The wrist head tilts on a crossed-roller bearing, 70 x 86 x 8 mm, in the side of the gearbox. Design the part that clamps its outer ring and carries the oil seal.

Origin: tilt axis, on the gearbox's face; x forward, z up. The bearing stands 1.5 mm proud of the face, with a 0.5 mm setting shim on top. An O-ring at the mouth of its seat reaches 90 mm across. The lip seal is 75 x 83 x 4. Eight M4 threads are at (-43, ±25), (-27, ±42), (21, ±43.5) and (46, ±19).

The head turns past at 7.5 mm from the face. Stay within x = -60 to 57 and z = ±50.5. The bearing passes on a tilting moment of 50 N m. Quantity: 1,500 a year.

Only 7.5 mm lies between the gearbox and a moving head, so I make the part 7 mm thick and sink every screw. The counterbores are 4.2 mm deep for 4 mm heads, with 2.8 mm of metal left under them.

From the gearbox side, an 86 mm bore 2 mm deep takes the proud bearing and its shim. A shim picked slightly thick makes the part clamp the ring before it lands. From the other side, an 83 mm seat 4 mm deep takes the seal. A lip 1 mm thick and 80.5 mm in bore divides the two. The clamping force mostly passes outside the lip, where 5 mm of metal stands behind the shim.

The moment pulls on the worst screw with about 4 × 50/(8 × 0.097) = 260 N, little for an M4.

It is milled from 6061-T6 plate, which suits the irregular outline that follows the screws, and painted.

The part in CadQuery (millimetres):

```python
"""J5 retainer. J5 is the tilt axis, at x = z = 0. The gearbox's face is at y = -67.5 here, not at 0, and the head lies toward +y."""

import cadquery as cq

LEAD = 0.5
CLEARANCE = {3: 3.4, 4: 4.5, 5: 5.5, 6: 6.6, 8: 9, 10: 11, 16: 18}
COUNTERBORE = {3: 6.5, 4: 8, 5: 10, 6: 11, 8: 14, 10: 17.5, 16: 32}
SHIM = 0.5  # picked in steps of 0.02 to set a mesh, or to clamp a bearing's ring by 0.02


def both_sides(half):
    """An outline that is symmetric about v = 0, from its upper half."""
    return [*half, *((u, -v) for u, v in reversed(half))]


J5_BEARING = (70, 86, 8)
J5_SEAL = (75, 83, 4)
GEARBOX_INNER = -67.5
J5_RETAINER = both_sides([(-56, 17), (-32, 50), (26, 50), (54, 22)])
WRIST_SCREWS = both_sides([(-43, 25), (-27, 42), (21, 43.5), (46, 19)])
J5_BEARING_Y = -66
RETAINER_Y = -60.5

# Plate, with its corners rounded
retainer = (
    cq.Workplane("XZ", origin=(0, RETAINER_Y, 0))
    .polyline(J5_RETAINER)
    .close()
    .extrude(RETAINER_Y - GEARBOX_INNER)
    .edges("|Y")
    .filter(lambda e: e.Center().x < 0)
    .fillet(10)
    .edges("|Y")
    .filter(lambda e: e.Center().x > 0)
    .fillet(12)
)

# Seats of the bearing and the seal, each with a lead-in, and the lip between them
bearing_r, lip_r, seal_r = J5_BEARING[1] / 2, 80.5 / 2, J5_SEAL[1] / 2
bearing_floor = J5_BEARING_Y + SHIM
seal_floor = RETAINER_Y - J5_SEAL[2]
bores = (
    cq.Workplane("XY")
    .polyline(
        [
            (0, GEARBOX_INNER),
            (bearing_r + LEAD, GEARBOX_INNER),
            (bearing_r, GEARBOX_INNER + LEAD),
            (bearing_r, bearing_floor),
            (lip_r, bearing_floor),
            (lip_r, seal_floor),
            (seal_r, seal_floor),
            (seal_r, RETAINER_Y - LEAD),
            (seal_r + LEAD, RETAINER_Y),
            (0, RETAINER_Y),
        ]
    )
    .close()
    .revolve(360, (0, 0, 0), (0, 1, 0))
)
retainer = retainer.cut(bores)

# M4 screws, heads toward +y
head_side = cq.Plane(origin=(0, RETAINER_Y, 0), xDir=(1, 0, 0), normal=(0, 1, 0))
retainer = (
    retainer.copyWorkplane(cq.Workplane(head_side))
    .pushPoints(WRIST_SCREWS)
    .cboreHole(CLEARANCE[4], COUNTERBORE[4], 4.2)
)

result = retainer
```
